Housing of a robot arm's first joint; it turns on the foot and carries the second joint at its side. Heights are from the seam with the foot, on the upright axis.
- A slide ring fills the seam up to 2.
- Drive unit, from below: 110 across up to 47, then a 92 pilot up to 57. Twelve M4 screws on a 102 circle and a 3 mm dowel hold it up against 47.
- Its board and plugs stand above, up to about 120, and are reached from the top.
- Cap: 119 across, rim tilted 14°, 106 high on the axis and highest above the second joint. A foam gasket under the rim is squeezed to 1. Four M3 pillars stand at 89 on a 102 circle.
- Second joint: level axis at 62.2, seam 73.6 out. Spigot 100 × 12 with eight radial M4 threads and a 4 mm pin; a rubber band 10 wide covers the screws.
- Leads pass from joint to joint.
- 200 N m at worst; 150 a year.

Two hollow cylinders that cross, with rooms of different widths inside, suit a casting. At 150 a year that means a sand mould with a core, in A356, then milling, drilling and paint.

Strength doesn't set the walls. 200 N m on the branch, 111 over a 100 bore at its thinnest, gives about 4 MPa. I use 4 mm in the barrel, which a sand mould fills well.

Inside, a ledge from 47 to 57 does the main work. Its underside stops the drive unit, its bore centres the 92 pilot, and its 10 mm take the twelve M4 threads. Below it the pocket is bored to 111, so the 110 unit passes freely. Above it four cast bosses rise to 89 for the cap's pillars.

A window 48 × 41 opens the motor room into the branch for the leads. The branch's mouth has a notch for the pin, countersunk holes for the screws, and a step 1 mm deep for the band.

CAD program (CadQuery, mm):

```python
"""Base housing."""

import math
import cadquery as cq

SUNK_HEAD = 2.24  # ISO 10642 head over thread diameter
r, wall, mouth = 59.5, 4, 2.3
branch_z, branch_x, branch_r, blend = 62.2, 73.6, 56.5, 3
window = (48, 41)
rim_z, slant, top = 106, 14, 130
boss_z, boss_r = 89, 4.5
cap_r, cap_screws, cap_start = 51, 4, 45
m, m_clearance = 4, 4.5
spigot_r, spigot, band, seam_screws = 50, 12, 10, 8
gear_r, gear_circle_r, screws = 55, 51, 12
seat, ledge, can_r = 47, 57, 46
seam_pin_d = 4
stack_pin_d, stack_pin_angle = 3, 195
LEAD_IN = 0.5
SEAM_PIN_Z = 4.5
NOTCH_PLAY = 0.04
GASKET_GAP = 1

inner, room_r = r - wall, spigot_r - 1.5
branch_plane = cq.Plane(origin=(0, 0, branch_z), xDir=(0, 0, -1), normal=(1, 0, 0))
mouth_plane = cq.Plane(origin=(branch_x, 0, branch_z), xDir=(0, 0, -1), normal=(1, 0, 0))

# A barrel with a branch that flows into it
barrel = cq.Workplane(cq.Plane(origin=(0, 0, mouth), xDir=(-1, 0, 0), normal=(0, 0, 1))).circle(r).extrude(top - mouth)
branch = cq.Workplane(branch_plane).circle(branch_r).extrude(branch_x)
body = (
    barrel.union(branch)
    .edges()
    .filter(lambda e: e.geomType() not in ("LINE", "CIRCLE"))
    .fillet(blend)
)

# The rim, slanted for the cap
tilt = math.radians(slant)
rim_plane = cq.Plane(
    origin=(0, 0, rim_z - GASKET_GAP),
    xDir=(math.cos(tilt), 0, math.sin(tilt)),
    normal=(-math.sin(tilt), 0, math.cos(tilt)),
)
body = body.cut(cq.Workplane(rim_plane).rect(240, 240).extrude(100))

# The cored inside of the branch, up to the barrel's wall
room_x = math.sqrt(r**2 - (room_r - 6) ** 2)
branch_room = (
    cq.Workplane(branch_plane)
    .workplane(offset=room_x)
    .circle(room_r)
    .extrude(branch_x + 30 - room_x)
    .cut(cq.Workplane("XY").circle(r).extrude(top))
)
body = body.cut(branch_room)

# Gear pocket, ledge and motor room with the cap bosses
room = (
    cq.Workplane("XZ")
    .polyline([
        (0, 0),
        (gear_r + 0.5, 0),
        (gear_r + 0.5, seat),
        (can_r + LEAD_IN, seat),
        (can_r, seat + LEAD_IN),
        (can_r, ledge),
        (inner, ledge),
        (inner, top + 30),
        (0, top + 30),
    ])
    .close()
    .revolve(360, (0, 0, 0), (0, 1, 0))
)
bosses = (
    cq.Workplane("XY", origin=(0, 0, ledge - 1))
    .polarArray(cap_r, cap_start, 360, cap_screws)
    .circle(boss_r + 0.3)
    .extrude(boss_z - ledge + 1)
)
body = body.cut(room.cut(bosses))

# Cable window
cable_window = (
    cq.Workplane("XY", origin=(0, 0, ledge))
    .box(r + 2, window[0], window[1], centered=(False, True, False))
    .edges("|X")
    .fillet(6)
)
body = body.cut(cable_window)

# Tapped holes and the dowel hole in the ledge
ledge_bottom = cq.Workplane("XY", origin=(0, 0, seat - 0.3))
ledge_depth = ledge - seat + 0.6
ledge_holes = ledge_bottom.polarArray(gear_circle_r, 0, 360, screws).circle(m / 2).extrude(ledge_depth)
ledge_pin_hole = (
    ledge_bottom.polarArray(gear_circle_r, stack_pin_angle, 360, 1)
    .circle((stack_pin_d + 0.2) / 2)
    .extrude(ledge_depth)
)
body = body.cut(ledge_holes).cut(ledge_pin_hole)

# Blind M3 holes in the cap bosses. They end in the drill's point.
boss_hole = (
    cq.Workplane("XZ")
    .polyline([(0, 0.3), (1.5, 0.3), (1.5, -7), (1.25, -7), (1.25, -8.5), (0, -9.25)])
    .close()
    .revolve(360, (0, 0, 0), (0, 1, 0))
)
for k in range(cap_screws):
    angle = math.radians(cap_start + 360 * k / cap_screws)
    body = body.cut(boss_hole.translate((cap_r * math.cos(angle), cap_r * math.sin(angle), boss_z)))

# The bore for a spigot with its lead-in
socket = (
    cq.Workplane("XY", origin=(branch_x, 0, branch_z))
    .polyline([
        (-spigot - 0.3, 0),
        (-spigot - 0.3, spigot_r),
        (-LEAD_IN, spigot_r),
        (1, spigot_r + LEAD_IN + 1),
        (1, 0),
    ])
    .close()
    .revolve(360, (0, 0, 0), (1, 0, 0))
)
body = body.cut(socket)

# The notch in the socket's mouth that takes the spigot's pin and keeps the joint's zero
notch_width = seam_pin_d + NOTCH_PLAY
notch_depth = SEAM_PIN_Z + seam_pin_d / 2 + 0.5
notch = (
    cq.Workplane(mouth_plane)
    .workplane(offset=-notch_depth)
    .center(spigot_r + 3, 0)
    .rect(10, notch_width)
    .extrude(notch_depth + 1)
)
body = body.cut(notch)

# The step for the seam band
band_step = (
    cq.Workplane(mouth_plane)
    .workplane(offset=-band)
    .circle(branch_r + 3)
    .circle(branch_r - 1)
    .extrude(band + 1)
)
body = body.cut(band_step)

# The radial screw holes of the seam
seam_r = branch_r - 1
head, core = SUNK_HEAD * m / 2, m_clearance / 2
seam_hole = (
    cq.Workplane("XY", origin=(branch_x - band / 2, 0, branch_z))
    .polyline([
        (0, seam_r + 0.3),
        (head + 0.3, seam_r + 0.3),
        (core, seam_r - (head - core)),
        (core, spigot_r - 0.3),
        (0, spigot_r - 0.3),
    ])
    .close()
    .revolve(360, (0, 0, 0), (0, 1, 0))
)
seam_holes = [
    seam_hole.rotate((0, 0, branch_z), (1, 0, branch_z), 360 * (k + 0.5) / seam_screws).val()
    for k in range(seam_screws)
]
body = body.cut(cq.Compound.makeCompound(seam_holes))

result = body
```
